The rear of a truck's axle housing bulges out in a short steel tube, 300 mm outside and 280 mm inside, which gives the crown wheel room. Its open end stands upright, centred on the drive shafts, and needs a permanent, oil-tight end. Through this end the fitter must fill the axle until the oil stands within 10 mm of the shafts' centre, drain it, and let it breathe; plugs and breather have M20 × 1.5 threads 12 mm long and heads up to 28 mm across. There is no pressure, but the axle shakes and is washed down. We build 180 axles a year.

Since the end never has to come off, I weld it on and save a flange, a gasket and a ring of screws. It is a flat S355 disc, cut by laser and tapped.

Its diameter is 290 mm, midway across the tube's 10 mm wall. So it rests on 5 mm of wall all round and leaves a 5 mm step for the fillet weld. The thickness of 12 mm equals the plugs' thread length, which uses every turn and leaves nothing standing inside near the crown wheel.

Three M20 × 1.5 holes lie on the upright centre line. The middle one is filler and level in one: oil runs out when it reaches the shafts. The drain is 115 mm below it and the breather 115 mm above, well out of the oil. At 115 mm the heads still keep 16 mm from the disc's edge and its weld. The price is that some oil stays below the drain.

CAD program (CadQuery, mm):

```python
"""Bowl cap, drawn lying flat: on the truck y points up, and z = 0 rests on the tube's end."""

import cadquery as cq

PLATE_T = 12
BOWL_D = 300
PLUG_D = 20
PLUGS_Z, BREATHER_Z = (0, -115), 115  # oil level, which wets the half shafts' bushes, and drain

result = (
    cq.Workplane("XY")
    .circle(BOWL_D / 2 - 5)
    .pushPoints([(0, y) for y in (*PLUGS_Z, BREATHER_Z)])
    .circle(PLUG_D / 2)
    .extrude(PLATE_T)
)
```
